- In a robot's shoulder, a worm wheel sits between two steel plates and must turn together with them. This part joins the three on their common axis.
- Datum: middle of the wheel. The wheel's hub reaches 24.5 mm to each side, and its end faces are 19 mm across. An 8 mm plate lies against each end, so the outer faces are 65 mm apart.
- Wheel and plates have hexagon bores of 12.12 mm across flats.
- Outside each plate sits a cap, 5 mm thick, with an M5 × 12 countersunk screw on the axis. These screws must press plates and wheel hard together, to take out all play.
- Torque: 20.6 N m at peak, leaving by both plates.
- It is pushed in from one side at assembly.
- Yearly need: 120.

Bar stock already has the section this joint needs, so the part is a piece of 12 mm hexagon in C45, sawn off and worked only at its ends. Nothing has to be milled.

The length is 64 mm, 1 mm less than the stack. Each end then lies 0.5 mm below its plate, the cap bears on the plate and not on the bar, and the screws clamp plates and wheel together.

As drawn, this clamp falls short of the peak. An M5 screw pulls with about 7 kN. At a friction of 0.15 and a mean radius of 8 mm, each end of the hub holds 8.4 N m, and both hold 16.8 of the 20.6 N m. Beyond that the wheel slips through the 0.12 mm of room in the bores, up to 2 degrees each way, before the flats take the load. Before the bar is made, its threads and the screws and holes of the caps must be changed to M6, still 12 mm long: at about 9.9 kN each, they hold 23.8 N m on faces free of grease. The wider hole raises the stress worked out below only to 32 MPa.

Each end is drilled 14 mm deep and tapped M5 for 11 mm. The screw reaches 6.5 mm into the bar. With half the torque at each end, a 12 mm round with a 5 mm hole would see about 31 MPa, and the hexagon has more metal than that.

Chamfers of 30 degrees help the corners into the three bores. The bar is zinc-plated.

The model, in OpenSCAD:

```openscad
// Roll bar.

$fn = 96;
eps = 0.01;

HUB_HALF = 24.5;
HEXAGON = 12;  // across the flats
PLATE_T = 8;
BAR_TAP = 11;
BAR_DRILL = 14;
BAR_MOUTH = 6.4;
YOKE_HALF = HUB_HALF + PLATE_T;
ROLL_BAR = 2 * YOKE_HALF - 1;

// Revolves [diameter, z] corners about z.
module turned(profile)
    rotate_extrude()
        polygon([for (p = profile) [p[0] / 2, p[1]]]);

module hexagon(flats, length)
    cylinder(d = flats / cos(30), h = length, center = true, $fn = 6);

// The lead-in over a hexagon bar's corners, down from z = length / 2 and up from -length / 2.
module bar_chamfer(flats, length) {
    tip = flats - 0.6;
    clear = 1.2 * flats;
    end = length / 2;
    shoulder = end - (clear - tip) / 2 * tan(30);
    turned([[0, end], [tip, end], [clear, shoulder],
            [clear, -shoulder], [tip, -end], [0, -end]]);
}

// A tapped hole down from z = 0, with a countersunk mouth and a drill point.
module bore()
    turned([[0, eps], [BAR_MOUTH, eps], [BAR_MOUTH, 0],
            [5, -(BAR_MOUTH - 5) / 2], [5, -BAR_TAP],
            [4.2, -BAR_TAP], [4.2, -BAR_DRILL], [0, -BAR_DRILL - 1.3]]);

// Ties a worm wheel to what it turns. Screws in its ends clamp that against the wheel's hubs, to take out the play.
module hex_bar(flats, length)
    difference() {
        intersection() {
            hexagon(flats, length);
            bar_chamfer(flats, length);
        }
        for (way = [0, 180])
            rotate([way, 0, 0])
                translate([0, 0, length / 2])
                    bore();
    }

hex_bar(HEXAGON, ROLL_BAR);
```
